- Stop ring for 16 mm tubes in an analyzer. Two carry sliding stems on a lifting head; two hold a swinging arm's post against its spring. 480 a year.
- Axial load: up to 60 N. Its place on the tube is set at assembly.
- On a stem, a fixed 3 mm pin, 11.5 mm from the axis, must pass through it. The collar slides on this pin and so cannot turn.
- Datum: the collar's underside. A proximity switch, 8 mm wide with 2 mm range, looks at it from the side. Its face is 16 mm from the stem's axis.
- With a flask in place the switch's centre is 7 mm above the datum, and it must respond. Without one it is 16.5 mm above, and it must not.
- Acid fume and lye splashes.

The switch sets both main sizes. An outside diameter of 30 mm brings the rim within 1 mm of its face. A height of 10 mm puts metal before it when a flask holds the stem up. Without a flask the collar's top lies 2.5 mm below the switch's lower edge, out of view.

The same diameter suits the pin. A 3.2 mm hole at 11.5 mm leaves about 1.9 mm of metal on either side, toward the 16.1 mm bore and toward the rim.

One M4 set screw, opposite the pin, fixes the collar anywhere on the tube. The ring is 7 mm thick there, so a 6 mm screw disappears in it.

It is turned from 316 bar and then drilled in a jig. All four are alike; on the arm's post the pin hole stays empty, which is simpler than stocking two kinds.

CAD program (CadQuery, mm):

```python
"""Collar."""

import cadquery as cq

POST_D = 16
COLLAR_H = 10
COLLAR_PIN_R = 11.5

result = (
    cq.Workplane("XY")
    .circle(30 / 2)
    .extrude(COLLAR_H)
    .edges("%CIRCLE")
    .chamfer(0.5)
    .faces(">Z")
    .workplane(origin=(0, 0, COLLAR_H))
    .hole(POST_D + 0.1)
    .pushPoints([(COLLAR_PIN_R, 0)])
    .hole(3.2)  # on a stem it slides on a pin, which keeps it from turning
    .cut(cq.Workplane("YZ").center(0, COLLAR_H / 2).circle(4 / 2).extrude(-20))
)
```
